An acoustic transducer, 30 mm in diameter, sticks up from the back of a minehunting underwater vehicle, where recovery lines can strike it. Two crossed hoops of 6 mm titanium rod arch over it, and each has its feet 72 mm apart. Design the base that joins the hoops and fixes them to the modem under the transducer.

The modem's neck is 64 mm in diameter, and its flat top stands 0.5 mm above the crown of the hull, which is a cylinder 465 mm in diameter here. It has two M4 threads, opposite each other, 25 mm from the centre and midway between hoop feet. Round the neck the hull's skin has an opening about 78 mm long and 68 mm wide, which the base should cover. It must resist seawater and add no magnetism. One per vehicle, 12 a year.

The hoops are titanium and have to be welded on, so the base is titanium too, grade 2, which also stays non-magnetic and needs no coat in seawater. A flat plate of 4 mm, cut by laser, does the job but for a gap under its long sides. Tumbling breaks its edges, so that a line sliding over them isn't cut.

The plate measures 116 × 92 mm. It overlaps the skin's opening by about 19 mm at each end and 12 mm at each side. Corners of 42 mm radius leave no point for a line to catch on. But the plate is flat and the hull falls away under it, so its long sides stand about 5 mm above the skin. A thinner line can slip under them and jam, and a soft one of 8 mm can still be squeezed in, as its middle lies lower than the plate's edge. So the gap must be filled: bond a wedge of polyurethane rubber under each long side and its corners, shaped to the hull and 0.5 mm clear of the skin, as the plate is at the crown. The program doesn't draw these wedges.

The middle hole is 32 mm, 1 mm clear of the transducer all round. Four 6.2 mm holes on a 36 mm radius take the hoops' feet. They lie just outside the neck, so the rods can pass right through the plate for welding. Two 4.5 mm holes match the modem's threads, with about 7 mm of metal between them and the middle hole.

CAD program (FreeCAD, mm):

```python
"""Guard plate."""

import math

import FreeCAD as App
import Part
from FreeCAD import Vector

GUARD_T = 4
GUARD_SIZE = (116, 92)
GUARD_SCREW_R = 25
HOOP_D = 6
HOOP_R = 36
CLEAR = {3: 3.4, 4: 4.5, 5: 5.5, 6: 6.6, 8: 9, 10: 11}
TRANSDUCER_D = 30


def polar_holes(hole_r, radius, count, start=0):
    holes = []
    for i in range(count):
        a = math.radians(start + i * 360 / count)
        pos = Vector(radius * math.cos(a), radius * math.sin(a), 0)
        holes.append(Part.makeCylinder(hole_r, GUARD_T, pos))
    return holes


length, width = GUARD_SIZE
plate = Part.makeBox(length, width, GUARD_T, Vector(-length / 2, -width / 2, 0))
corners = [e for e in plate.Edges if e.BoundBox.ZLength > GUARD_T / 2]
plate = plate.makeFillet(42, corners)

holes = [Part.makeCylinder(TRANSDUCER_D / 2 + 1, GUARD_T)]
holes += polar_holes(HOOP_D / 2 + 0.1, HOOP_R, 4)
holes += polar_holes(CLEAR[4] / 2, GUARD_SCREW_R, 2, 45)

result = plate.cut(holes)
Part.show(result)
```
